- Needed: the fixed end of a tubular axle, on which one light wheel runs.
- Datum: the end face of the tube, 22 mm outside and 20 mm bore. The part may reach in no deeper than 35 mm.
- Wheel hub: two sealed 6001 bearings (bore 12, width 8, inner ring 17 mm outside), 60 mm over their outer faces. The first face lies 8 mm from the datum, and the wheel's centre 38 mm.
- The hub's inner end is a 72 mm flange that turns, level with the first bearing face.
- The wheel must come off with one tool, and tightening its fastener must not load the bearings sideways.
- Load: 200 N at the wheel's centre, square to the axis. Speed is below 30 rpm.
- 24 a year, in the open.

Everything here is round about one axis, so the stub is turned from 6061 bar.

The spigot is 19.9 mm across and fills the 35 mm allowed, with 0.1 mm for adhesive. A 14 mm bore, 30 mm deep, lightens it. A 22 mm collar, 5 mm thick, rests on the tube's end. From it a 16 mm shoulder stands out 3 mm and meets the first bearing. Being smaller than the 17 mm inner ring, it touches neither seal nor hub.

The journal is 11.98 mm, so the wheel slides on by hand. At its root 200 N × 30 mm gives 36 MPa.

It is 60.2 mm long, 0.2 mm more than the bearings need. An M5 screw and a large washer tighten on the journal's end and not on the bearing, so the wheel keeps a little float and its balls stay unloaded. The thread is 12 mm deep.

The model, in CadQuery:

```python
"""Stub axle."""

import math
import cadquery as cq

TUBE = 22
TUBE_WALL = 1
GLUE_PLAY = 0.1
LEAD_IN = 0.5
PITCHES = {3: 0.5, 4: 0.7, 5: 0.8, 6: 1, 8: 1.25, 16: 1.5}
PLATE = 2
WHEEL_W = 56
WHEEL_FLANGE = 2
WHEEL_HUB_L = WHEEL_FLANGE + WHEEL_W + PLATE
WHEEL_BEARING = (12, 28, 8, 17)
STUB_SPIGOT, STUB_COLLAR, STUB_SHOULDER, STUB_SHOULDER_D = 35, 5, 3, 16
STUB_BORE, STUB_HOLLOW, STUB_TAP, STUB_DRILL = 14, 30, 12, 15
JOURNAL, WHEEL_FLOAT = WHEEL_BEARING[0] - 0.02, 0.2  # the wheel slides on by hand, and the end screw cannot load its balls


def spun(profile):
    """A turned body about z from its (radius, z) corners."""
    return cq.Workplane("XZ").polyline(profile).close().revolve(360, (0, 0, 0), (0, 1, 0))


def drill_point(diameter):
    return diameter / 2 / math.tan(math.radians(59))


def drilled(diameter, depth):
    """A blind hole from z = 0 down, with the drill's point."""
    return spun([(0, 0), (0, -depth - drill_point(diameter)), (diameter / 2, -depth), (diameter / 2, 0)])


def tapped(thread, length, depth):
    """A blind tapped hole from z = 0 down: the thread at its major diameter, then the core hole."""
    core = (thread - PITCHES[thread]) / 2
    return spun([(0, 0), (0, -depth - drill_point(2 * core)), (core, -depth), (core, -length), (thread / 2, -length), (thread / 2, 0)])


ELBOW_PIN = TUBE - 2 * TUBE_WALL - GLUE_PLAY
STUB_END = STUB_COLLAR + STUB_SHOULDER + WHEEL_HUB_L + WHEEL_FLOAT

pin, journal, neck = ELBOW_PIN / 2, JOURNAL / 2, STUB_COLLAR + STUB_SHOULDER
stub = (
    spun([(0, -STUB_SPIGOT), (pin - LEAD_IN, -STUB_SPIGOT), (pin, LEAD_IN - STUB_SPIGOT), (pin, 0), (TUBE / 2, 0), (TUBE / 2, STUB_COLLAR), (STUB_SHOULDER_D / 2, STUB_COLLAR),
          (STUB_SHOULDER_D / 2, neck), (journal, neck), (journal, STUB_END - LEAD_IN), (journal - LEAD_IN, STUB_END), (0, STUB_END)])
    .cut(drilled(STUB_BORE, STUB_HOLLOW).rotate((0, 0, 0), (1, 0, 0), 180).translate((0, 0, -STUB_SPIGOT)))
    .cut(tapped(5, STUB_TAP, STUB_DRILL).translate((0, 0, STUB_END)))
)

result = stub
```
